A robot's forearm is a two-part shell, split at z = 0. You have the +z half, which carries two servos. Origin: elbow axis; x to the wrist, y up.

**Elbow servo.** Case 45 x 24.7, top at z = 25.8, long end pointing 206.5° from x, 10.2 behind the axis. Two M2 holes in its top, 8.3 along and ±10 across. Its 20 mm disc turns out to the fork plate at z = 32.8. Peak 2.9 N m.

**Roll servo.** Axis y = -10, z = 0. Case x 20.2 to 43.2, 20 wide, z -9.5 to 24.5. Two M2 holes in its front at z = 22.5, ±8 across.

**Roll bearing.** 32 across, x 49.6 to 53.6, shared with the other half. Behind it a hub lug, radius 10 to 12.1, x 45.5 to 47.5, points to -z at mid-travel and must be stopped 158° either way against 3.3 N m.

**Other half.** Screws at (-32.7, -22), (-32.7, 2), (40, -24.8), (40, 4.8).

The wrist turns beyond x = 55.1; the tail must swing within 50. 3,000 a year.

Two servos need pockets, bosses and ribs in one thin shell, which at 3,000 a year means injection-moulded PC-ABS. Walls are 2.5 mm, and 4.3 mm at the wrist end. The shell is 38.5 mm high, 48.5 mm with the bulge round the elbow, and 32 mm deep, 0.8 mm clear of the fork plate. Its round tail swings at 45.5 mm.

The elbow servo drops into a ribbed nest that closes to the case's size at its seat. Two screws from outside draw it in. Its disc turns in a 20.8 mm hole.

The roll servo is screwed to a 2 mm plate in front of it. The driver reaches it through two holes in the end wall. These, the plate's screw holes behind them and the roll stop's lug are the only features that need a slide.

The roll bearing lies in a half seat and is clamped when the shell closes, with ribs 2 mm deep behind it.

The roll stop is a lug on the end face, 6 mm wide between the driver's holes, at radius 20 to 23 and 3 mm proud, formed by the same slide. A rib against the hub's lug would not do: 3.3 / 0.011 = 300 N on 3.6 mm² is 83 MPa, which crushes PC-ABS. So the rib 3 mm wide from the roll servo's plate to the end wall only props the plate, and clears the hub's lug by 0.7 mm.

The stop reaches 2.5 mm into the wrist, so I ask the wrist's designer for a groove in its end face, radius 19.7 to 23.5 and 3 mm deep. The end wall there is only 2.1 mm thick and must step 3 mm inward to form it. On the -z side at mid-travel the groove is interrupted by a block 10.4 mm wide at radius 21.5, whose flanks meet the lug at 158° either way. Then 3.3 / 0.0215 = 153 N on the 7.5 mm² where the lug meets the groove's end is 20 MPa, which PC-ABS bears.

Four pilot bosses take the other half's screws, and a lip 1.2 mm high aligns the seam.

The part in FreeCAD (millimetres):

```python
"""Forearm driven half."""

import FreeCAD as App
import Part
from FreeCAD import Vector
from math import acos, atan2, cos, degrees, hypot, radians, sin, sqrt, tan

FORE_DROP = 10
RUN_GAP = 0.8  # between a link and each arm of the fork that carries it
ROLL_STOP = dict(inner=20, outer=23, half=3, height=3)  # a lug on the end face, between two radii from the roll axis
STOP_GAP = 0.3
WALL, RIB = 2.5, 1.5
DRAFT, CORE_DRAFT = 0.6, 1.1  # outside, inside
LIP, LAND, PLAY, REVEAL = 1.2, 1.05, 0.15, 0.1  # stepped joint: height, outer land, side play and seam line
BEVEL_RISE, CREASE_R = 5, 1.5
COVE = 1.2  # inside radius where two walls meet
PILOT_D, BOSS_D = 1.6, 4.6  # for 2 mm tapping screws
CLEAR_D, WELL_D, WELL_BOSS_D = 2.3, 4.1, 6.2  # screw wells
NOTCH_W, NOTCH_L, NOTCH_DEPTH = 2, 4, 0.5  # zero marks
BIG = dict(back=10.2, front=34.8, width=24.7, corner=3, horn_d=20, horn=6.5,
           holes=[(x, y) for x in (8.3, 31.5) for y in (10, -10)], under_head=4)  # M2 holes, in both faces
MEDIUM = dict(front=24.5, width=20, height=23, horn=5,  # takes the small horn
              holes=[(x, y) for x in (-7.5, 22.5) for y in (8, -8)])  # M2 holes, in the top face
COLLAR = 0.5
HORN_GAP = 0.4
HORN_SINK = 1.2
SERVO_PLAY = 0.1
NEST_TIES = (-3, 27.5)
ROLL_BEARING = dict(bore=25, outer=32, width=4, outer_land=29.8)  # 6705
PRESS = 0.06
BEVEL = 4
FORE_R, FORE_HALF, FORE_REAR, FORE_END = 19.25, 32, -24.3, 54.6
FORE_SCREWS = [(x, -FORE_DROP + y * side) for x, y in ((-32.7, 12), (40, 14.8)) for side in (1, -1)]
ELBOW_SERVO_TURN, FORE_WALL, ROLL_HORN_X, ROLL_BEARING_X, ROLL_PLATE = 206.5, 4.3, 48.7, 49.6, 2
ROLL_RIBS, ROLL_RIB_DEPTH = (0, 4.2, 11.8), 2  # the roll bearing's rear shoulder, each side of its axis
XY = App.Placement()
ALONG_X = App.Placement(Vector(0, 0, 0), App.Rotation(Vector(1, 1, 1), 120))  # local x, y, z are y, z, x
ON_AXIS = [(0, 0)]


def lean(height, draft=DRAFT):
    return abs(height) * tan(radians(draft))


def polar(r, angle, centre=(0, 0)):
    return Vector(centre[0] + r * cos(radians(angle)), centre[1] + r * sin(radians(angle)), 0)


def behind_horn(servo):
    """From a horn's face to the top of its servo's case."""
    return servo["horn"] + COLLAR


def belt(circles):
    """The outline stretched round circles (x, y, r), given anticlockwise; r = 0 is a sharp corner."""
    pairs = list(zip(circles, circles[1:] + circles[:1]))
    normals = [degrees(atan2(b[1] - a[1], b[0] - a[0]) - acos((a[2] - b[2]) / hypot(b[0] - a[0], b[1] - a[1]))) for a, b in pairs]
    edges = []
    for (a, b), before, after in zip(pairs, normals[-1:] + normals, normals):
        if a[2]:
            edges.append(Part.Arc(*[polar(a[2], before + (after - before) % 360 * k / 2, a) for k in range(3)]).toShape())
        edges.append(Part.LineSegment(polar(a[2], after, a), polar(b[2], after, b)).toShape())
    return Part.Wire(edges)


def oblong(x0, x1, y0, y1, r=0, grow=0):
    corners = [(x0 + r, y0 + r), (x1 - r, y0 + r), (x1 - r, y1 - r), (x0 + r, y1 - r)]
    if r:
        return belt([(x, y, r + grow) for x, y in corners])
    return belt([(x + i * grow, y + j * grow, 0) for (x, y), (i, j) in zip(corners, ((-1, -1), (1, -1), (1, 1), (-1, 1)))])


def stack(outline, levels, plane=XY):
    """A ruled body through outline(inset) at each level (z, inset)."""
    wires = [outline(inset).translated(Vector(0, 0, z)) for z, inset in levels]
    return Part.makeLoft(wires, True, True).transformed(plane.toMatrix())


def bevelled(inset, face, bevel, rise=BEVEL_RISE):
    """Levels of a drafted wall that bevels in to a flat face, or of the surface that lies inset inside it."""
    slope = atan2(bevel, rise)
    knee, top, draft = face - rise - inset * tan(slope / 2), face - inset, CORE_DRAFT if inset else DRAFT
    return [(0, inset), (knee, inset + lean(knee, draft)),
            (top, lean(knee) + bevel + inset * tan(radians(45) - slope / 2))]


def soften(body, inset, up_to=1000):
    """On a wall's outer or inner skin, rounds the two creases of a bevel; an end face beyond x = up_to stays sharp."""
    level = [edge for edge in body.Edges
             if abs(edge.Vertexes[0].Z - edge.Vertexes[-1].Z) < 0.01 < abs(edge.CenterOfMass.z)]
    return body.makeFillet(COVE if inset else CREASE_R, [edge for edge in level if edge.CenterOfMass.x < up_to - inset])


def block(x0, x1, y0, y1, tip, root, plane=XY):
    """A rib, pad or pocket that has its size at tip and grows by the draft toward root."""
    return stack(lambda grow: oblong(x0, x1, y0, y1, grow=grow), [(tip, 0), (root, lean(root - tip))], plane)


def pegs(spots, d, tip, root, plane=XY, draft=DRAFT):
    """Round bosses or holes, d across at tip, that grow by the draft toward root."""
    height, way = abs(root - tip), Vector(0, 0, tip - root)
    shapes = []
    for x, y in spots:
        if draft:
            shapes.append(Part.makeCone(d / 2 + lean(height, draft), d / 2, height, Vector(x, y, root), way))
        else:
            shapes.append(Part.makeCylinder(d / 2, height, Vector(x, y, root), way))
    return Part.makeCompound(shapes).transformed(plane.toMatrix())


def pilots(body, spots, floor, mouth):
    """Holes for tapping screws, countersunk a little."""
    body = body.cut(pegs(spots, PILOT_D - 2 * lean(mouth - floor), floor, mouth))
    return body.cut(pegs(spots, PILOT_D - 0.5, mouth + (0.5 if floor > mouth else -0.5), mouth, draft=45))


def wall_boss(x, y, d, outline, tip, root):
    """In a room with this outline: a screw boss, run fully into the wall."""
    wall = outline.distToShape(Part.Vertex(x, y, 0))[1][0][0]
    beyond = polar(d, degrees(atan2(wall.y - y, wall.x - x)), (x, y))
    return stack(lambda r: belt([(x, y, r), (beyond.x, beyond.y, r)]), [(tip, d / 2), (root, d / 2 + lean(root - tip))])


def notch(plane, depth=NOTCH_DEPTH, length=NOTCH_L, width=NOTCH_W):
    """A zero mark: a round-ended groove that runs in from the edge at the plane's origin, along its -y."""
    return stack(lambda grow: belt([(0, 2, width / 2 + 0.1 + grow), (0, width / 2 - length, width / 2 + grow)]),
                 [(-depth, 0), (1, 0.1)], plane)


def servo_outline(servo, grow):
    return oblong(-servo["back"], servo["front"], -servo["width"] / 2, servo["width"] / 2, servo["corner"], grow)


def servo_nest(room, servo, plane, half, depth, pads):
    """In a driven half's room: a wall round a servo, tied to the shell, and the ring and pads that its case sits on.
    The wall closes to the case's size at the seat, and two screws draw the case in."""
    top, root = half + RUN_GAP - behind_horn(servo), half + 5
    tip = top - depth
    frame = block(-servo["back"] - 4, servo["front"] + 4, -RIB / 2, RIB / 2, tip, root, plane)
    frame = frame.fuse(stack(lambda grow: servo_outline(servo, grow),
                             [(tip, RIB + 0.15), (root, RIB + 0.15 + lean(root - tip))], plane))
    for y0, y1 in ((1.2, servo["width"]), (-servo["width"], -7)):  # open at the far corners
        frame = frame.cut(block(servo["front"] - servo["corner"] - 3, servo["front"] + 3, y0, y1, root, tip, plane))
    for x in NEST_TIES:
        frame = frame.fuse(block(x - RIB / 2, x + RIB / 2, -2 * servo["width"], 2 * servo["width"], tip + 1.5, root, plane))
    frame = frame.removeSplitter()
    frame = frame.cut(stack(lambda grow: servo_outline(servo, grow),
                            [(tip, 0.45), (tip + 1, SERVO_PLAY), (top - 1, 0), (top, 0), (root, -lean(root - top))], plane))
    room = room.cut(frame)
    room = room.cut(pegs(ON_AXIS, servo["horn_d"] + 2 * (HORN_GAP + RIB), top, root, plane))
    room = room.cut(pegs(servo["holes"][:2], WELL_BOSS_D, top, root, plane))
    return room.cut(pegs(pads, BOSS_D + 0.8, top, root, plane))


def horn_port(body, servo, half, plane):
    """The hole for the horn, and the two servo screws beside it."""
    top = half + RUN_GAP - behind_horn(servo)
    body = body.cut(pegs(ON_AXIS, servo["horn_d"] + 2 * HORN_GAP, top, half, plane, CORE_DRAFT))
    body = body.cut(pegs(servo["holes"][:2], CLEAR_D, top, half, plane))
    for x, y in servo["holes"][:2]:
        body = body.cut(stack(lambda r: belt([(x, y, r), (x / 2, y / 2, r)]),
                              [(top + servo["under_head"], 2.2), (half, 2.25)], plane))
    return body


FORE_SERVO = App.Placement(Vector(0, 0, 0), App.Rotation(Vector(0, 0, 1), ELBOW_SERVO_TURN))
ROLL_SERVO_X = ROLL_HORN_X - behind_horn(MEDIUM)
ROLL_SCREWS = [(y - FORE_DROP, z) for z, y in MEDIUM["holes"][2:]]


def fore_outline(inset, end):
    """A round-tailed box with a bulge round the elbow."""
    r, blend = FORE_R - inset, CREASE_R + inset
    low, flat, x_end = -FORE_DROP - r, r - FORE_DROP, FORE_END - end
    # The blends between bulge and box keep their centres at every inset
    y = FORE_R + CREASE_R - FORE_DROP
    x = sqrt((FORE_R + CREASE_R) ** 2 - y ** 2)
    angle = degrees(atan2(y, x))
    right = [Vector(x, flat, 0), polar(blend, (450 + angle) / 2, (x, y)), polar(r, angle)]
    left = [Vector(-p.x, p.y, 0) for p in reversed(right)]
    tail = [Vector(FORE_REAR, flat, 0), Vector(FORE_REAR - r, -FORE_DROP, 0), Vector(FORE_REAR, low, 0)]
    corners = [Vector(x_end, low, 0), Vector(x_end, flat, 0)]
    return Part.Wire([
        Part.Arc(*tail).toShape(),
        Part.LineSegment(tail[2], corners[0]).toShape(),
        Part.LineSegment(corners[0], corners[1]).toShape(),
        Part.LineSegment(corners[1], right[0]).toShape(),
        Part.Arc(*right).toShape(),
        Part.Arc(right[2], Vector(0, r, 0), left[0]).toShape(),
        Part.Arc(*left).toShape(),
        Part.LineSegment(left[2], tail[0]).toShape(),
    ])


def fore_form(inset):
    body = stack(lambda grown: fore_outline(grown, -2), bevelled(inset, FORE_HALF, BEVEL))
    # The end face is one drafted plane
    x, draft = FORE_END - inset, CORE_DRAFT if inset else DRAFT
    profile = [Vector(x + lean(1, draft), -50, -1), Vector(80, -50, -1), Vector(80, -50, 40), Vector(x - lean(40, draft), -50, 40)]
    body = body.cut(Part.Face(Part.makePolygon(profile + profile[:1])).extrude(Vector(0, 100, 0)))
    return soften(body, inset, FORE_END - 1)


front, rear, half, nest_top = ROLL_SERVO_X, ROLL_SERVO_X - MEDIUM["height"], MEDIUM["width"] / 2, 11
lengthwise, ribs_x = App.Placement(Vector(0, -FORE_DROP, 0), App.Rotation()), ROLL_BEARING_X - ROLL_RIB_DEPTH

# The room inside, with its screw bosses
seam = fore_outline(WALL, WALL)
room = fore_form(WALL).fuse(Part.Face(seam).extrude(Vector(0, 0, -LIP)))
for x, y in FORE_SCREWS:
    room = room.cut(wall_boss(x, y, BOSS_D, seam, -LIP, FORE_HALF))
room = room.cut(block(FORE_END - FORE_WALL, FORE_END, -40, 20, -LIP, FORE_HALF))
spans = [(y - RIB / 2, y + RIB / 2) for y in ROLL_RIBS] + [(ROLL_BEARING["outer_land"] / 2 - 0.3, FORE_R)]
for y0, y1 in spans + [(-y1, -y0) for y0, y1 in spans[1:]]:  # ribs all round behind the roll bearing
    room = room.cut(block(ribs_x, FORE_END, y0, y1, -LIP, FORE_HALF, lengthwise))
room = servo_nest(room, BIG, FORE_SERVO, FORE_HALF, 9, [(BIG["front"] - 5, 0)])

# for the roll servo, which lies along the arm
nest = block(rear - RIB, front - 8, -half - RIB, half + RIB, nest_top, FORE_HALF, lengthwise)
nest = nest.fuse(block(front - 9, front + 1, -7, 7, nest_top, FORE_HALF, lengthwise))
nest = nest.fuse(block(front, front + ROLL_PLATE, -half - 0.8, half + 0.8, nest_top, FORE_HALF, lengthwise))
nest = nest.fuse(block(front - 13, front - 13 + RIB, -FORE_R, FORE_R, nest_top + 1.5, FORE_HALF, lengthwise))  # tie to the walls
nest = nest.removeSplitter()
nest = nest.cut(block(rear - SERVO_PLAY, front - 2, -half, half, MEDIUM["front"], nest_top, lengthwise))
nest = nest.cut(block(front - 4, front, -half - 2, half + 2, MEDIUM["front"], nest_top, lengthwise))
nest = nest.cut(block(rear + 0.1, front - 8 - RIB, 0.2 - half, half - 0.2, FORE_HALF, MEDIUM["front"], lengthwise))
nest = nest.cut(block(front - 8, front - 0.1, RIB - 7, 7 - RIB, FORE_HALF, MEDIUM["front"], lengthwise))
room = room.cut(nest)
# A rib props the servo's plate on the end wall, clear of the hub and its lug
room = room.cut(block(front + STOP_GAP, FORE_END, -RIB, RIB, ROLL_BEARING["bore"] / 2 + STOP_GAP, FORE_HALF, lengthwise))
room = room.removeSplitter()

# The driven half has the lip and the pilot holes
fore = fore_form(0).cut(Part.makeBox(200, 200, 5 + REVEAL / 2, Vector(-100, -100, -5)))
lip = Part.Face(fore_outline(LAND + PLAY, LAND + PLAY)).extrude(Vector(0, 0, -LIP - REVEAL / 2))
fore = fore.fuse(lip.translated(Vector(0, 0, REVEAL / 2)))
fore = fore.cut(room)
fore = pilots(fore, FORE_SCREWS, 15, -LIP)

# Seat of the roll bearing, and the way through it
fore = fore.cut(Part.makeCylinder((ROLL_BEARING["outer"] - PRESS) / 2, ROLL_BEARING["width"],
                                  Vector(ROLL_BEARING_X + ROLL_BEARING["width"], -FORE_DROP, 0), Vector(-1, 0, 0)))
fore = fore.cut(Part.makeCylinder(ROLL_BEARING["outer_land"] / 2, FORE_END - (ROLL_HORN_X - HORN_SINK - STOP_GAP),
                                  Vector(FORE_END, -FORE_DROP, 0), Vector(-1, 0, 0)))
fore = horn_port(fore, BIG, FORE_HALF, FORE_SERVO)

# The roll stop's lug runs in a groove of the wrist; its foot splays within the gap between the two
lug, foot, grown = ROLL_STOP["half"], FORE_END + STOP_GAP, lean(ROLL_STOP["height"] - STOP_GAP)
fore = fore.fuse(stack(lambda grow: oblong(-FORE_DROP - lug, lug - FORE_DROP, ROLL_STOP["inner"], ROLL_STOP["outer"], grow=grow),
                       [(FORE_END + ROLL_STOP["height"], 0), (foot, grown), (foot - 1, grown + 1)], ALONG_X))

# Through the end wall for the driver, and through the plate that the roll servo is screwed to
fore = fore.cut(pegs(ROLL_SCREWS, WELL_D + 0.4, ROLL_SERVO_X + ROLL_PLATE, FORE_END + 1, ALONG_X))
fore = fore.cut(pegs(ROLL_SCREWS, CLEAR_D, ROLL_SERVO_X - 0.2, ROLL_SERVO_X + ROLL_PLATE, ALONG_X, 0))
fore = fore.cut(notch(App.Placement(Vector(FORE_END - 0.3, -FORE_DROP, FORE_HALF), App.Rotation(Vector(0, 0, 1), -90))))

result = fore.removeSplitter()
Part.show(result)
```
